- Spaces and ties the two side plates of a fibre reel, between which the drum turns.
- Plates: 12.7 mm aluminium, inner faces 174.5 mm apart, with 9 mm holes for M8 at each bar's place.
- One plate carries the drum's far bearing, so the plates must stay parallel. A cross piece and a guide rail of the same length join them elsewhere.
- The nearer bar's axis is 133 mm from the drum's axis; the drum's flanges have a radius of 118 mm.
- Load: 250 N across the bars, on the far plate, shared by two bars.
- Spray and mud.
- Two per reel, 20 a year.

Parallel plates need bars of equal length with square ends, and turning gives both. Each bar is 6061-T6 round stock, faced to 174.5 mm and tapped M8 at both ends.

A diameter of 20 mm leaves 5 mm between the bar and the drum's flange. It also gives the plate a bearing ring round the 9 mm hole.

If the two bars alone held the far plate, each would bend with 250 × 174.5 / 4 = 10.9 N m. At the threaded end, the weakest section, that is 14 MPa. Stiffness and a broad seat matter more here than strength.

The threads are 22 mm deep, so a 30 mm screw through the plate finds 17 mm of thread and never touches bottom. The edges have chamfers of 0.5 mm. The alloy needs no paint.

The part in build123d (millimetres):

```python
"""Drum tie bar."""

from build123d import *

Z = Vector(0, 0, 1)
pitch = {3: 0.5, 4: 0.7, 5: 0.8, 6: 1, 8: 1.25, 10: 1.5, 12: 1.75, 14: 2, 16: 1.5, 20: 1.5, 24: 1.5, 32: 1.5}
drum_tie_length = 174.5


def drilled(points, way):
    """Places on a face that looks along way."""
    return Locations(*(Plane(tuple(p), z_dir=way) for p in points))


def holes(points, way, d, depth):
    with drilled(points, way):
        Cylinder(d / 2, depth, align=(Align.CENTER, Align.CENTER, Align.MAX), mode=Mode.SUBTRACT)


def tapped(points, way, m, depth):
    """Blind threads, drilled three pitches deeper."""
    holes(points, way, m, depth)
    holes(points, way, round(m - pitch[m] + 0.001, 1), depth + 3 * pitch[m])


def chamfered(profile):
    """The corners (radius, z) of a turned profile that is given as (diameter, z, chamfer)."""
    corners, result = [Vector(p[0] / 2, p[1]) for p in profile], []
    for k, (p, corner) in enumerate(zip(profile, corners)):
        result += [corner + (corners[i % len(corners)] - corner).normalized() * p[2] for i in (k - 1, k + 1)] if len(p) > 2 else [corner]
    return [(v.X, v.Y) for v in result]


def half_section(profile):
    return Face(Wire.make_polygon([(r, 0, z) for r, z in chamfered(profile)]))


def tie_profile(length):
    return [(0, 0), (20, 0, 0.5), (20, length, 0.5), (0, length)]


length = drum_tie_length

with BuildPart() as bar:
    revolve(half_section(tie_profile(length)), Axis.Z)
    tapped([(0, 0, 0)], -Z, 8, 22)
    tapped([(0, 0, length)], Z, 8, 22)

result = bar.part
```
